One flexible part should give a toy remote its twelve keys and return its joystick to the middle. Heights are from the board's face; x is across, y toward the nose.

- The case top lies at 5.7 to 7.5. Its key holes, as x, y, half-axes: ±20.3, 12, 6.85 x 6.65; ±19.2, -2.5, 7.15 x 6.05; ±17.7, -16.5, 7.15 x 6.05; ±15.8, -30.5, 6.85 x 5.65; 0, -4.5 and 0, -19, both 8.55 x 6.45; 0, -33, 7.05 x 5.65; 0, -49, 14.25 x 6.85.
- The joystick is centred at (0, 32). Its underside lies at 4.4 and presses at four points, 11.5 mm out along x and y. Its 2.4 mm pivot comes down to 0.4.
- Under each key and pressing point, the board has an open pair of pads, to be bridged by a carbon pill, 4 mm across and 0.5 mm thick, after 0.7 mm of travel.
- 5 mm case bosses stand at (±18.5, 46) and (±19.8, -41).
- The board's sides run from (±21.6, -58) to (±30.8, 60), with rounded corners. The case walls stand 0.7 mm outside them.
- A dial plate, 57 mm across and up to 9.7 high, lies on the case round the joystick. The keys at ±20.3, 12 pass through its edge, in holes 0.3 mm larger all round.

100,000 a year, for sticky fingers.

Sixteen contacts with one return spring each would be a lot of small pieces. A silicone sheet can be key, spring and dust cover at once, and it is pressed straight over its carbon pills, so they need no gluing.

The sheet is 1.4 mm thick and rests on the board all round each key. Next to the key it thins to a web of 0.5 mm, 1.1 mm wide, which bends and brings the key back. The pills hang 0.7 mm above the pads and stand 0.2 mm out of the rubber, so they touch first.

The keys taper, clear their holes by 0.2 mm at the tightest and rise to 9.5, 2 mm above the case, with edges rounded at 0.8 mm. They are hollow, with walls of about 1.6 mm, which saves silicone and curing time. A post in each backs its pill, so the push doesn't get lost in soft rubber.

For the joystick there are four 5 mm studs up to 4.4, and a 4.4 mm hole for its pivot. The sheet's outline steps round the four bosses.

Keys that fill the case's present holes are too much for the sheet. Outside those at ±20.3, ±19.2 and ±17.7 it would end 0.8 to 1.2 mm before their webs do, so these keys would hang free on that side, tip when pushed there and let spills past. Lengthwise, the webs of six neighbouring pairs would run into each other by up to 0.4 mm, and one key would pull at the next. The case has no room for a wider sheet, so ten of the keys are smaller than their holes allow, and six of these stand further in, with their pills. As x, y, half-axes of the key: ±18.6, 12, 6.6 x 6; ±17.9, -2.5, 6.2 x 5.5; ±17.1, -16.5, 5.9 x 5.5; ±15.8, -30.5, 6.1 x 5.4; 0, -4.5 and 0, -19, both 8.3 x 5.6. That leaves at least 0.5 mm of full sheet on the board round every web.

The neighbours have to follow, or the sheet won't go in. The case's designer is asked for holes 0.25 mm larger all round than these ten keys, the dial's for holes 0.3 mm larger round the two at ±18.6, 12, and the board's to move the pads of six keys to (±18.6, 12), (±17.9, -2.5) and (±17.1, -16.5).

A plain sheet has nothing to hold it down under the keys either. With the remote face down, they would drop out by 4.3 mm, until the sheet met the case. So it has six 3 mm posts up to 5.6, at (±10, 6), (±9.6, -10.8) and (±10.5, -39.5), which meet the case after 0.1 mm.

The hollows also have vents, or the trapped air would work against the push and the return: grooves in the underside, 1 mm wide and 0.3 mm deep, from each key and stud to the next and out to the sheet's edge beside the widest key, which moves the most air.

The model, in FreeCAD:

```python
"""Remote mat. z is measured from the remote's back; the board's face, the datum for heights, is at z = 20."""

import math
import FreeCAD as App
import Part
from FreeCAD import Vector

DRAFT = 1.0
BOARD_T = 1.6
WEB_W, WEB_T, MAT_T = 1.1, 0.5, 1.4  # each key hangs on a web
PILL_D, PILL_T, KEY_TRAVEL = 4, 0.5, 0.7  # a carbon pill under each key bridges its pads
REMOTE_SPLIT = 18.4
REMOTE_H = 27.5
REMOTE_WALL = 1.8
DIAL_Y = 32
REMOTE_KEYS = [(x * s, y, a, b) for x, y, a, b in ((18.6, 12, 6.6, 6), (17.9, -2.5, 6.2, 5.5), (17.1, -16.5, 5.9, 5.5), (15.8, -30.5, 6.1, 5.4)) for s in (1, -1)] + [(0, -4.5, 8.3, 5.6), (0, -19, 8.3, 5.6), (0, -33, 6.8, 5.4), (0, -49, 14, 6.6)]
STICK_ARM = 11.5
STICK_PIVOT = (2.4, 0.4)
STICK_FLANGE = REMOTE_H - REMOTE_WALL - 1.3
MAT_POSTS = [(x * s, y) for x, y in ((10, 6), (9.6, -10.8), (10.5, -39.5)) for s in (1, -1)]  # they reach up to the case, and hold the sheet down
VENT_T = 0.3
VENTS = [(-0.5, 0.5, -59, 43.5), (-11.5, 11.5, 31.5, 32.5), (-15.8, 15.8, -32.5, -31.5), (16.5, 17.5, -30.5, 12), (-17.5, -16.5, -30.5, 12)]  # x from, x to, y from, y to; the first one runs out at the sheet's edge


def both(half):
    """A symmetric outline from its right half."""
    return [*half, *[(-p[0], *p[1:]) for p in reversed(half) if p[0]]]


def polar(r, angle, at=(0, 0)):
    return at[0] + r * math.cos(math.radians(angle)), at[1] + r * math.sin(math.radians(angle))


def outline(points, z, grow=0.0):
    """A closed wire at height z round counterclockwise corners (x, y, radius), moved outward by grow."""
    spots = [Vector(p[0], p[1], z) for p in points]
    corners = []
    for a, b, c, p in zip(spots[-1:] + spots[:-1], spots, spots[1:] + spots[:1], points):
        come, go = (b - a).normalize(), (c - b).normalize()
        turn = math.atan2(come.cross(go).z, come.dot(go))
        out = Vector((come + go).y, -(come + go).x, 0).normalize()
        convex = math.copysign(1, turn)
        tip, r, lean = b + out * (grow / math.cos(turn / 2)), p[2] + convex * grow, math.tan(abs(turn) / 2)
        corners.append((tip - come * (r * lean), tip - out * (convex * r * (1 / math.cos(turn / 2) - 1)), tip + go * (r * lean)))
    edges = []
    for here, there in zip(corners, corners[1:] + corners[:1]):
        edges.append(Part.Arc(*here).toShape())
        edges.append(Part.LineSegment(here[-1], there[0]).toShape())
    return Part.Wire(edges)


def slab(points, root, tip, draft=DRAFT):
    """A pad: the outline as given at the level tip, wider by its draft toward root."""
    more = abs(tip - root) * math.tan(math.radians(draft))
    return Part.makeLoft([outline(points, root, more), outline(points, tip)], True, True)


def peg(at, d, root, tip, draft=DRAFT):
    """A boss or hole: d across at the level tip, wider by its draft toward root."""
    start, way, h = Vector(at[0], at[1], root), Vector(0, 0, math.copysign(1, tip - root)), abs(tip - root)
    if not draft:
        return Part.makeCylinder(d / 2, h, start, way)
    return Part.makeCone(d / 2 + h * math.tan(math.radians(draft)), d / 2, h, start, way)


def pill_seats(spots, board):
    """The room that the moulded-in pills take, over a board whose face is at that level."""
    return [peg(at, PILL_D, board + KEY_TRAVEL, board + KEY_TRAVEL + PILL_T, 0) for at in spots]


def remote_keys(grow, root, tip, draft=DRAFT):
    ends = ((root, grow + abs(tip - root) * math.tan(math.radians(draft))), (tip, grow))
    return [Part.makeLoft([Part.Wire([Part.Ellipse(Vector(x, y, z), a + more, b + more).toShape()]) for z, more in ends], True, True) for x, y, a, b in REMOTE_KEYS]


STICK_STUDS = [polar(STICK_ARM, a, (0, DIAL_Y)) for a in (0, 90, 180, 270)]
REMOTE_PILLS = [*[(x, y) for x, y, _, _ in REMOTE_KEYS], *STICK_STUDS]

base = REMOTE_SPLIT + BOARD_T
lifted = base + MAT_T - WEB_T
sheet = both([(9, -57.8, 8), (16.6, -52, 3), (16.6, -37.9, 0.6), (23.4, -37.5, 2), (28, 20.5, 4), (16.5, 27, 4), (16.5, 38, 3), (6, 48.5, 3)])

solids = remote_keys(0, base, REMOTE_H + 2)
solids += [peg(at, 5, base, STICK_FLANGE) for at in STICK_STUDS]
solids += [peg(at, 3, base + 0.5, REMOTE_H - REMOTE_WALL - 0.1) for at in MAT_POSTS]
mat = slab(sheet, base, base + MAT_T).multiFuse(solids).removeSplitter()
mat = mat.makeFillet(0.8, [e for e in mat.Edges if e.CenterOfMass.z > REMOTE_H + 2 - 0.01])

for pocket, at in zip(remote_keys(-1.6, base - 1, REMOTE_H), REMOTE_PILLS):  # a post is left in each key for its pill
    mat = mat.cut(pocket.cut(peg(at, PILL_D + 0.8, REMOTE_H + 1, base - 2)))
for relief in [*remote_keys(WEB_W + 0.15, base - 1, lifted, 0), *[peg(at, 5.1 + 2 * WEB_W, base - 1, lifted, 0) for at in STICK_STUDS]]:
    mat = mat.cut(relief)
for room in [*pill_seats(REMOTE_PILLS, base), peg((0, DIAL_Y), STICK_PIVOT[0] + 2, base - 1, base + 3, 0)]:
    mat = mat.cut(room)
for x0, x1, y0, y1 in VENTS:  # let the air out of the hollows
    mat = mat.cut(Part.makeBox(x1 - x0, y1 - y0, VENT_T + 1, Vector(x0, y0, base - 1)))

result = mat.removeSplitter()
Part.show(result)
```
